We need the pivot for the latch hook of an outdoor electrical box, 10,000 a year. It is fixed for good in the box's side wall, and the hook turns on it by hand through 88 degrees.

Counting inward from the wall's inner face:

- Wall: 1.5 mm steel sheet with a 4.2 mm hole, reachable from both sides.
- Wave washer: bore 6.4 mm, 1.6 mm high when free. It must stay squeezed to about 0.7 mm between wall and hook, so that friction keeps the hook where it is set.
- Hook: 2 mm steel plate with a 6.2 mm hole.

The latched door hangs on the hook with its full weight, 51 N downward. The pivot must not clamp the hook solid when it is fixed, and it sits where damp air reaches it.

The hook has to turn freely while its washer stays squeezed, so the rivet has a shoulder that sets the gap. The shoulder is 2.7 mm long: 2 mm for the hook and 0.7 mm for the washer. It seats on the wall, so upsetting the tail cannot clamp the hook.

The shoulder is 6 mm across, 0.2 mm under the hook's hole. The 10 mm head laps the hook by 1.9 mm all round. A 4 mm tail passes through the wall and is upset outside to 6 mm across and 1.4 mm high.

The door's 51 N acts at the hook's middle, 1.7 mm from the wall. That bends the tail with 51 x 1.7 = 87 N mm, or 14 MPa on a 4 mm round, which soft steel carries easily.

Soft steel is also what the upset needs. I use C10C, cold headed in one piece and zinc plated against the damp.

The model, in build123d:

```python
"""Latch rivet. Shoulder rivet; z = 0 is the wall's inside, and the tail is upset on its outside."""

from build123d import *

T = 1.5
LATCH_T = 2
WASHER_GAP = 0.7
RIVET_SHOULDER = 6
RIVET_TAIL = 4
RIVET_HEAD = 10
RIVET_HEAD_H = 1.8
UP = (Align.CENTER, Align.CENTER, Align.MIN)
DOWN = (Align.CENTER, Align.CENTER, Align.MAX)
SHOULDER_L, UPSET_D, UPSET_H = WASHER_GAP + LATCH_T, 6, 1.4
upset = True

with BuildPart() as rivet:
    Cylinder(RIVET_SHOULDER / 2, SHOULDER_L, align=DOWN)
    with Locations((0, 0, -SHOULDER_L)):
        Cylinder(RIVET_HEAD / 2, RIVET_HEAD_H, align=DOWN)
    Cylinder(RIVET_TAIL / 2, T, align=UP)
    d = UPSET_D if upset else RIVET_TAIL
    with Locations((0, 0, T)):
        Cylinder(d / 2, UPSET_H * (UPSET_D / d) ** 2, align=UP)

result = rivet.part
```
